A flat steel jaw, 64 mm wide, pulls brittle sand cores against two round fingers with up to 990 N, and this part keeps the steel from marking them. Measured down from the fingers' upper ends, the core may touch them between 44 and 157 mm. With the jaw open there are 261 mm between its bare face and the fingers, and 161 mm with it shut; cores are 170 to 230 mm thick. Hot, oily sand dust is about, and one gripper needs one pad, or 400 a year.

A soft layer spreads the force over the rough skin of the core. I choose nitrile rubber, which stands oil, and cut the pad from 8 mm sheet with a steel-rule die.

It is 60 mm wide and 110 mm high, so the pressure is 990 / (60 × 110) = 0.15 MPa. The jaw's edges stand 2 mm past it on both sides, which keeps the rubber's edge from being peeled off. It covers nearly the whole height at which a core can touch the fingers, so the pull stays opposite them.

The 8 mm leave a gap of 253 mm with the jaw open and 153 mm with it shut, enough for every core. The pad is glued on, as screw heads would touch the core. The corners have a 6 mm radius, where a sharp corner would lift first.

CAD program (CadQuery, mm):

```python
"""Jaw pad, drawn with the jaw open. z points up, and the fingers' upper ends lie at z = -268; the jaw's bare face is at x = -405 and looks toward the fingers, along +x."""

import cadquery as cq

JAW_FACE = -405
PAD_SPAN = (-30, 30, -425, -315)

y0, y1, z0, z1 = PAD_SPAN

result = (
    cq.Workplane("YZ", origin=(JAW_FACE, (y0 + y1) / 2, (z0 + z1) / 2))
    .rect(y1 - y0, z1 - z0)
    .extrude(8)
    .edges("|X")
    .fillet(6)
)
```
